Front cover for the sloping neck between a robot's column and its screen head. It hides the cables and holds two cameras.

Datum: front face of the steel bracket inside. X from the centreline, Y up the slope from the bracket's two holes (X ±36), Z out towards the front.
- Rear cover: meets this one at Z 6, 114 mm wide. Screws come through the bracket from behind.
- Fisheye camera: lens 16.4 mm, axis at Y −29, looking along Z. Board front at Z 12, screws at X ±14.
- Depth camera: 82 × 16 × 16 mm, looking down the slope through a pane of 71.9 × 6.9 × 2 mm centred at Z 21. Its ears' front is at Z 18, screws at X ±47, Y −84. Its body lies between Z 9 and Z 25, and its front is at Y −94.
- Column: its seat lies at Y −100.7 at the joint, and ends in front at Z 16.5.
- Head: its lower edge crosses this cover's face at Y 11.4, Z 23.4. The cover's upper end is hidden inside the head, and reaches Y 40.

Stay below Z 45, falling to Z 38 at the column, so that the robot's bumper touches first. Knocks by hand, daily wiping. 1,500 a year.

The depth camera must look out ahead of the column's front edge. That puts it 5.5 mm further out than the flat face has room for, so the cover swells into a ledge at its foot. The ledge reaches Z 36, and the camera looks out of its underside. Above it the face is flat, 22 mm ahead of the bracket.

Injection moulding in PC-ABS gives this shape with 2.5 mm walls, 2 mm under the bands and 1.8 mm under a small dimple in the panel, and stands knocks. The mould opens along Z. Only the window under the ledge lies across that, and a slide forms it. The sides lean 1.5 degrees and the ends 3 degrees.

All fixings are bosses on the inside, so no screw shows. Two reach back to the bracket and take the screws from behind. Two short ones hold the fisheye's board, and two in the ledge hold the depth camera's ears. Each has a pilot hole for a tapping screw.

A 17 mm hole clears the fisheye's lens, with a raised ring round it on a panel 1.2 mm proud. A shallow band runs down either edge.

The panel's back is hollowed by 1.2 mm, which keeps its wall at 2.5 mm. A solid panel would be 3.7 mm thick, half as much again as the wall round it, so it would cool late and might sink or warp. The panel ends at Y 9, which leaves 1.4 mm under the head's lower edge. If it ran on under that edge, it would have only 0.2 mm to spare, less than the bent bracket may vary.

CAD program (CadQuery, mm):

```python
"""Neck front. Z = 0 is its flat face, 22 mm ahead of the bracket's front face; Y = 0 lies 68 mm down the slope from the bracket's two holes."""

import math
import cadquery as cq

SIDES = (1, -1)  # left, right


def pairs(*places):
    """Each place on the left, followed by its twin on the right."""
    return [(side * x, y) for x, y in places for side in SIDES]


THIN_WALL = 2.5
PIN_DRAFT = 0.6
SHUT_DRAFT = 3  # of edges along which the cavity shuts on the core
NECK_W = 114
NECK_L = 108
NECK_SEAM = 16
LEDGE = ((-2, 0), (-17, 16), (-31, 6))  # root, tip and chin, along and out
PANEL_W, PANEL_FROM, LENS_AT, LENS_D, LENS_RING, DIMPLE_AT, DIMPLE_D = 50, 14, 39, 17, 22, (18, 22), 7
PANEL_TO = 77  # short of the head's lower edge, which crosses the face at 79.4
NECK_SCREWS, LENS_SCREWS, LEDGE_SCREWS = pairs((36, 68)), pairs((14, LENS_AT)), pairs((47, -16))
NECK_WINDOW, NECK_WINDOW_AT, NECK_BAND = (72, 7), -1, (9, 0.5)  # a sunken band down either edge: width, depth
BRACKET_NECK = 22


def tan(degrees):
    return math.tan(math.radians(degrees))


def peg(d, z0, z1, at=(0, 0), draft=PIN_DRAFT):
    """A drafted boss or core pin, d across at z0 and narrowing towards z1; a negative draft widens it."""
    height = abs(z1 - z0)
    return cq.Solid.makeCone(d / 2, d / 2 - height * tan(draft), height, cq.Vector(*at, z0), cq.Vector(0, 0, z1 - z0))


def outline(*points):
    """A polygon; a third number rounds that corner."""
    face = cq.Face.makeFromWires(cq.Wire.makePolygon([cq.Vector(p[0], p[1], 0) for p in points], close=True))
    for x, y, r in (p for p in points if len(p) == 3):
        corner = min(face.Vertices(), key=lambda v: (v.Center() - cq.Vector(x, y, 0)).Length)
        face = face.fillet2D(r, [corner])
    return face.outerWire()


def symmetric(*points):
    """An outline from its half on +X."""
    return outline(*points, *[(-p[0], *p[1:]) for p in reversed(points)])


def prism(wire, workplane, depth, draft=0):
    """The outline on that workplane, drawn out along its normal and narrowing by the draft."""
    return workplane.placeSketch(cq.Sketch().face(wire)).extrude(depth, taper=draft)


def neck_width(inset, way):
    """The neck's width, narrowing from its seam to the front (1) or the back (-1)."""
    half = NECK_W / 2 - inset
    section = symmetric((half + 30 * tan(1.5), -NECK_SEAM - 30 * way), (half - 50 * tan(1.5), -NECK_SEAM + 50 * way))
    return prism(section, cq.Workplane("XZ", origin=(0, 150, 0)), 250)


def neck_length(start, way):
    """The length of the front (1) or the back (-1) half; its ends, in head and column, lean."""
    lean, far = 50 * tan(SHUT_DRAFT), 50 * way - NECK_SEAM
    section = outline((start - 1, -NECK_SEAM), (NECK_L + 1, -NECK_SEAM), (NECK_L + 1 - lean, far), (start - 1 + lean, far))
    return prism(section, cq.Workplane("YZ", origin=(-70, 0, 0)), 140)


def neck_front_body(inset=0.0, sunk=0.0):
    root, tip, chin = LEDGE
    side = outline((130, -40), (130, 0), (*root, 9), (*tip, 5.5), (*chin, 5.5), (chin[0] - (chin[1] + 40) * tan(3), -40))
    if inset or sunk:
        side = side.offset2D(-inset - sunk, "arc")[0]
    return (
        prism(side, cq.Workplane("YZ", origin=(-70, 0, 0)), 140)
        .intersect(neck_width(inset, 1))
        .faces()
        .filter(lambda f: abs(f.normalAt().x) > 0.9)
        .edges()
        .filter(lambda e: e.Center().z > -30 and e.Center().y < 120)
        .fillet(5 - inset - sunk)
    )


def neck_window():
    """The opening for the camera that looks down from the ledge."""
    return cq.Workplane("XZ", origin=(0, LEDGE[2][0] + 6, NECK_WINDOW_AT)).slot2D(*NECK_WINDOW).extrude(50)


def neck_panel(wall=0.0):
    """The raised panel round the lens; with wall, the hollow behind it."""
    inset = wall * tan(25)  # keeps the wall's thickness along the panel's sloping edge
    half, r = PANEL_W / 2 + 1 - inset, 9 - inset
    section = symmetric((half, PANEL_FROM - 1 + inset, r), (half, PANEL_TO + 0.5 * tan(40) - inset, r))
    return prism(section, cq.Workplane("XY", origin=(0, 0, -0.5 - wall)), 1.7, 40)


neck = (
    neck_front_body(sunk=NECK_BAND[1])
    .union(neck_front_body().intersect(neck_width(NECK_BAND[0], 1)))
    .union(neck_panel())
    .union(cq.Workplane(obj=peg(LENS_RING, 1, 2, (0, LENS_AT), 30)))
    .cut(cq.Workplane(obj=peg(DIMPLE_D, 1.3, 0.5, DIMPLE_AT, 45)))
    .cut(neck_front_body(THIN_WALL))
    .cut(neck_panel(THIN_WALL))
    .intersect(neck_length(-70, 1))
)

boss_limit = neck_front_body(THIN_WALL / 2)
for places, d, pilot, z, floor in (
    (NECK_SCREWS, 6.5, 2.8, -BRACKET_NECK, -2.6),
    (LENS_SCREWS, 5, 1.8, -10, -1.4),
    (LEDGE_SCREWS, 5.6, 2.3, -4, 11),
):
    for at in places:
        boss = cq.Workplane(obj=peg(d, z, 20, at, -PIN_DRAFT)).intersect(boss_limit)
        neck = neck.union(boss).cut(cq.Workplane(obj=peg(pilot, z - 1, floor, at)))

lens_hole = cq.Workplane("XY", origin=(0, LENS_AT, -5)).circle(LENS_D / 2).extrude(10)
result = neck.cut(lens_hole).cut(neck_window())
```
